This is the flooded top cover of an underwater rescue robot. It must be seen from the boat, hold a foam float and help the vehicle keep its heading. Datum: centre of the pressure lid's top face, y aft, z up. The cover rests at z 4 on a frame 125 mm wide with round ends and 216 mm of straight side. The frame is 1.8 mm thick there and has 5.5 mm holes at (±49, 0), (0, -157) and (±35, 142). The tether socket stands at the centre: a hexagon 22 across flats up to z 8.5, then an M18 thread up to z 19. A ring nut 34 mm across and 4.5 high runs on that thread and must end level with its top, where the tether plug seats. Nothing may stand above z 55. Trapped air would upset the trim, so it must escape. Sunlight and salt water; 1,200 a year.

Sun and colour point to orange ASA, and 1,200 a year pays for a mould. The shell is about 2 mm thick and crowned by 10.5 mm, which stiffens it and makes room for foam.

One nut at the centre holds it. A collar under the roof stands on the socket's hexagon at z 8.5, so the nut clamps solid plastic and does not dish the skin. The roof there is at z 14.5, which puts the top of the 4.5 mm nut at z 19. Five hollow pegs, 5 mm across, locate the edge in the frame.

For heading, a hollow fin stands on a low plinth aft of the socket and rises to about z 41. Its root has a 3 mm blend and the plinth's a 4 mm one. Air gathers in the fin as the highest place, so a 3 mm hole is drilled near its top, facing astern.

The model, in FreeCAD:

```python
"""Cover. Heights here count from a plane 34.5 below the lid's top face: take off 34.5 for z from the datum."""

import FreeCAD as App
import Part
from FreeCAD import Vector
from math import sin, tan

HALF = 108  # half the straight length of the sides
LID_TOP = 34.5
DECK_TOP = 38.5
PEGS = [(49, 0), (-49, 0), (0, -HALF - 49), (35, 142), (-35, 142)]
COVER_TOP, COVER_WALL = 49, 2
COVER_OUT = [(0, DECK_TOP), (59.6, DECK_TOP), (59.6, DECK_TOP + 1.2), (57, 44, 7), (26, COVER_TOP, 100), (0, COVER_TOP)]
COVER_IN = [(0, DECK_TOP), (57.4, DECK_TOP), (55.6, 42.2, 5), (25.8, COVER_TOP - COVER_WALL, 98), (0, COVER_TOP - COVER_WALL)]
PLINTH = [(43, 0, 22, 152, 56, 42, 6), (54, 0, 33, 145, 36, 24, 5)]  # (height, slope, from y, to y, width in front, width behind, corner)
FIN = [(52.6, 0, 35.5, 143, 22, 17, 4), (56, 0.6, 40.5, 141.5, 14.8, 12, 4), (61.5, 1.7, 48, 139.5, 11.6, 10, 4), (67, 2.9, 56, 137.5, 9.9, 8.8, 3.9), (71, 3.8, 62.5, 135.8, 8.4, 7.6, 3.5), (73.2, 4, 69, 133.5, 4.6, 4.2, 1.9)]
FIN_BLENDS = (4, 3)  # at the roots of plinth and fin
FIN_HOLLOW = [(50.5, 0, 38, 140, 14, 11, 2.4), (57.5, 1, 47, 138.5, 9, 7, 2), (70.5, 4, 68, 132.5, 3.8, 3.2, 1.3)]
# (at, along, diameter, depth)
COVER_HOLES = [(Vector(0, 137, 71.2), Vector(0, -1, 0), 3, 7)]  # the air under the cover leaves astern at the top of the fin
Z_AXIS = Vector(0, 0, 1)


def outline(points):
    """A closed wire through corners (u, v) and rounded corners (u, v, radius)."""
    spots, stops = [Vector(p[0], p[1], 0) for p in points], []
    for k, p in enumerate(points):
        before, here, after = spots[k - 1], spots[k], spots[(k + 1) % len(points)]
        if len(p) == 2:
            stops.append([here])
        else:
            a, b = (before - here).normalize(), (after - here).normalize()
            half = a.getAngle(b) / 2
            middle = (a + b).normalize()
            stops.append([here + a * (p[2] / tan(half)), here + middle * (p[2] / sin(half) - p[2]), here + b * (p[2] / tan(half))])
    edges = []
    for stop, following in zip(stops, stops[1:] + stops[:1]):
        if len(stop) == 3:
            edges.append(Part.Arc(*stop).toShape())
        if (following[0] - stop[-1]).Length > 1e-6:
            edges.append(Part.makeLine(stop[-1], following[0]))
    return Part.Wire(edges)


def section(points):
    """Half a section about the z axis, from (radius, z)."""
    return Part.Face(outline(points).rotated(Vector(0, 0, 0), Vector(1, 0, 0), 90))


def both_sides(half):
    """An outline from its port half."""
    return [p for p in half if p[0]] + [(-p[0], *p[1:]) for p in half[::-1] if p[0]]


def bores(holes):
    """What the drill takes away."""
    tools = []
    for at, along, d, depth in holes:
        r = d / 2
        shank = Part.makeCylinder(r, depth + 0.5, at - along * 0.5, along)
        tip = Part.makeCone(r, 0, 0.6 * r, at + along * depth, along)
        tools.append(shank.fuse(tip))
    return tools


def stadium(points):
    """A section led round the hull's plan: two straight sides and two half turns."""
    end = Vector(0, HALF, 0)
    side = section(points).translated(end).extrude(Vector(0, -2 * HALF, 0))
    bow = section(points).revolve(Vector(0, 0, 0), Z_AXIS, 180).translated(end)
    turned = [s.rotated(Vector(0, 0, 0), Z_AXIS, 180) for s in (side, bow)]
    return side.multiFuse([bow] + turned).removeSplitter()


def fin_sections(rows, inset=0.0):
    """Rounded, tapered plans of the fin or its plinth; with an inset, those of the hollow inside."""
    wires = []
    for k, (z, slope, y0, y1, front, back, r) in enumerate(rows):
        half = (y1 - y0) / 2 - 1.5 * inset
        plan = outline(both_sides([(front / 2 - inset, -half, r - inset), (back / 2 - inset, half, r - inset)]))
        plan.Placement = App.Placement(
            Vector(0, (y0 + y1) / 2, z - inset * (k in (0, len(rows) - 1))),
            App.Rotation(Vector(1, 0, 0), slope))
        wires.append(plan)
    return wires


def loft(wires):
    """A smooth solid through the wires, of degree 8 at most."""
    return Part.makeLoft(wires, True, False, False, 8)


def root_edges(joined, *parts):
    """The edges along which the parts meet: those that no part had by itself."""
    old = Part.makeCompound([e for part in parts for e in part.Edges])
    found = []
    for e in joined.Edges:
        middle = e.valueAt((e.FirstParameter + e.LastParameter) / 2)
        if Part.Vertex(middle).distToShape(old)[0] > 0.01:
            found.append(e)
    return found


def cover_hollow():
    hollow = stadium(COVER_IN)
    hollow = hollow.fuse(loft(fin_sections(PLINTH, COVER_WALL - 0.4))).removeSplitter()
    return hollow.fuse(loft(fin_sections(FIN_HOLLOW))).removeSplitter()


def cover_moulding():
    plinth = loft(fin_sections(PLINTH))
    top = max(plinth.Faces, key=lambda f: f.CenterOfMass.z)
    plinth = plinth.makeFillet(2.5, top.Edges)
    fin = loft(fin_sections(FIN))

    cover = stadium(COVER_OUT)
    for part, blend in zip((plinth, fin), FIN_BLENDS):
        joined = cover.fuse(part).removeSplitter()
        cover = joined.makeFillet(blend, root_edges(joined, cover, part))
    cover = cover.cut(cover_hollow())

    # pegs
    feet = [Vector(x, y, LID_TOP + 0.7) for x, y in PEGS]
    cover = cover.multiFuse([Part.makeCone(2.47, 2.56, 9, p) for p in feet]).removeSplitter()
    cover = cover.cut([Part.makeCone(1.4, 1.32, 7.4, p) for p in feet])

    # collar that stands on the tether socket
    foot = Vector(0, 0, 43)
    cover = cover.fuse(Part.makeCone(10.6, 10.7, 5, foot)).removeSplitter()
    return cover.cut(Part.makeCone(9.15, 9.25, 6, foot))


blank = cover_moulding()
holes = COVER_HOLES

result = blank.cut(bores(holes))
Part.show(result)
```
